- Roofs a field robot's control box and battery against rain, and carries the two end handles by which it is lifted.
- Datum: centre of the shelf's top face.
- Shelf: M4 threads at x = ±180.5, y = -128, 0 and 128; shelf ends at x = ±187.
- Underneath: a tray reaching x = ±169; a box whose lid is 123 mm high; a battery 121 mm high that slides out sideways, towards -y.
- Stop button on the lid at x = 0: head 40 mm across, top at 171 mm. It must stand proud and free. Start button at x = 53: 29.5 mm across, top at 142 mm.
- Handles: M4 at y = ±60, 61 mm high, on both end walls; 108 N each.
- Sun and mud; 50 a year.

A battery that slides out sideways asks for an open side, so the cover is a top hat: a roof, two end walls and two flanges, with both long sides open. That takes four straight bends in one sheet and no corner welds, which suits 50 a year.

It is 2 mm 5052, which folds at a 2 mm radius without cracking, powder-coated white against the sun. The walls stand 344 mm apart outside, 1 mm clear of the tray at each end. At 272 mm wide the roof overhangs box and pack.

The roof is 141 mm high. The stop button then stands 30 mm above it and the start button 1 mm. One slot, 104 × 54 mm, frees both and leaves at least 5 mm round them.

Flanges 15 mm wide take six M4 screws at the shelf's ends. They pass the lifting load of 108 N a side straight from the walls into the shelf.

The model, in CadQuery:

```python
"""Cover."""

import cadquery as cq

CLEAR = {3: 3.4, 4: 4.5, 5: 5.5, 6: 6.6, 8: 9}  # clearance holes
SHELF_Z, SHELF_T = 348, 5
SHELF_TOP = SHELF_Z + SHELF_T
SHELF_X = 187
COVER_T, COVER_R, COVER_HALF, COVER_W, COVER_H = 2, 2, 172, 272, 141
COVER_SLOT, COVER_SLOT_X, COVER_SCREW_X, COVER_SCREW_Y = (104, 54), 21, 180.5, (-128, 0, 128)
END_HANDLE = dict(span=120, rise=20, bend=10, tap=4, deep=8.5)
END_HANDLE_Z = 414


def rounded(points):
    """An outline through (x, y) or (x, y, corner radius)."""
    corners = [p[:2] for p in points]
    outline = cq.Sketch().polygon([*corners, corners[0]])
    for x, y, radius in (p for p in points if len(p) > 2):
        outline = outline.reset().vertices(cq.selectors.NearestToPointSelector((x, y, 0))).fillet(radius)
    return outline.reset()


COVER_SCREWS = [(s * COVER_SCREW_X, y) for s in (-1, 1) for y in COVER_SCREW_Y]

inner, outer, wall = COVER_R, COVER_R + COVER_T, COVER_HALF - COVER_T
half = [(COVER_HALF, COVER_H, outer), (COVER_HALF, COVER_T, inner), (SHELF_X, COVER_T), (SHELF_X, 0), (wall, 0, outer), (wall, COVER_H - COVER_T, inner)]
profile = rounded([*half, *[(-p[0], *p[1:]) for p in reversed(half)]])
cover = cq.Workplane("XZ").placeSketch(profile).extrude(COVER_W / 2, both=True)

slot = cq.Workplane("XY", origin=(COVER_SLOT_X, 0, COVER_H)).slot2D(*COVER_SLOT).extrude(-COVER_T)
screws = cq.Workplane("XY").pushPoints(COVER_SCREWS).circle(CLEAR[4] / 2).extrude(COVER_T)
handles = (
    cq.Workplane("YZ")
    .pushPoints([(s * END_HANDLE["span"] / 2, END_HANDLE_Z - SHELF_TOP) for s in (-1, 1)])
    .circle(CLEAR[4] / 2)
    .extrude(COVER_HALF, both=True)
)

result = cover.cut(slot).cut(screws).cut(handles)
```
